A rover's box frame is 634 mm long from corner to corner. This member runs along one lengthwise edge and joins the side wall to the deck or floor. 20 are needed a year.

Stations count from mid-length, distances from the frame's edge.

- Both faces: M4 screws of edge brackets at ±80 and ±120, 12 mm in; corner-cap screws pass through at ±278, 13 mm in.
- Side face: M4 for the wall sheet at ±22, and screws of the axle plates pass through at ±178 and ±222, all 24 mm in.
- Deck or floor face: M4 at 0, ±146 and ±254, 24 mm in.
- At each end two more members, square to this one and to each other, share the same corner.
- Stiffeners inside the walls begin 35.2 mm from the edge.
- Load: 550 N upward at station 200, when a wheel lands.

Two faces at right angles, each with screw rows up to 24 mm in, call for an angle. A 35 × 35 mm leg holds both rows and stops just short of the stiffeners. The 4 mm wall gives an M4 thread nearly six turns, so the tapped holes need no nuts inside.

As a beam held only at its ends, the rail sees 550 × 117 × 517 / 634 = 52 N m. Nothing then keeps the angle from moving sideways, so it bends about its slanted principal axes. With a screw hole in the section that is about 64 MPa, well within 6063-T6.

The ends are the awkward part. A square cut would make one member run over the other two. A compound mitre gives each of the three an equal share of the corner, and each end stops 0.5 mm short so that saw errors don't hold the joint open. The angle is sawn from stock, then drilled and tapped in a jig.

The part in FreeCAD (millimetres):

```python
"""Side rail. x runs from mid-length; the side face is z = 0, and the deck or floor face is y = 0."""

import FreeCAD as App
import Part
from FreeCAD import Vector

SIDES = (-1, 1)
BEHIND = Vector(0, 1, 0)
UP = Vector(0, 0, 1)
CLEAR = {2.2: 2.5, 2.9: 3.2, 3: 3.4, 4: 4.5, 5: 5.5, 6: 6.6, 8: 9}  # clearance hole for each screw
HALF_L = 317
LEG, WEB, MITRE_GAP = 35, 4, 0.5  # angle 35 x 35 x 4
SEAM = 24
CAP_FAR = 39
CAP_NEAR = 13
RIB_Y = 100
TEE_PITCH = 20
TEE_ROW = 12
PAIR = 22  # half the pitch of the screw pairs along the side rails
AXLE_Y = 200
FOOT_SCREW = (13, 54)

RIBS = [s * RIB_Y for s in SIDES]
AXLES = [s * AXLE_Y for s in SIDES]
TEE_STATIONS = [y + s * TEE_PITCH for y in RIBS for s in SIDES]
AXLE_STATIONS = [y + s * PAIR for y in AXLES for s in SIDES]
DECK_STATIONS = [0, *(y + s * FOOT_SCREW[1] for y in AXLES for s in SIDES)]


def rail_holes():
    """Mouth, direction and diameter of each hole in a rail."""
    tees = [(x, TEE_ROW, 4) for x in TEE_STATIONS]
    ends = [(s * (HALF_L - CAP_FAR), CAP_NEAR, CLEAR[4]) for s in SIDES]
    first = tees + [(s * PAIR, SEAM, 4) for s in SIDES] + [(x, SEAM, CLEAR[4]) for x in AXLE_STATIONS]
    second = tees + [(x, SEAM, 4) for x in DECK_STATIONS]
    return ([(Vector(x, v, 0), UP, d) for x, v, d in first + ends]
            + [(Vector(x, 0, v), BEHIND, d) for x, v, d in second + ends])


def make_side_rail():
    """An angle along x with a compound mitre at each end, so that three meet under a cap."""
    corners = [(0, 0), (LEG, 0), (LEG, WEB), (WEB, WEB), (WEB, LEG), (0, LEG), (0, 0)]
    profile = Part.Face(Part.makePolygon([Vector(-HALF_L, y, z) for y, z in corners]))
    part = profile.extrude(Vector(2 * HALF_L, 0, 0))
    for s in SIDES:
        # the flat base of a wide cylinder makes the mitre
        part = part.cut(Part.makeCylinder(3 * LEG, 3 * LEG, Vector(s * (HALF_L - MITRE_GAP), 0, 0), Vector(s, 1, 1)))
    return part.cut([Part.makeCylinder(d / 2, WEB, mouth, along) for mouth, along, d in rail_holes()])


result = make_side_rail()
Part.show(result)
```
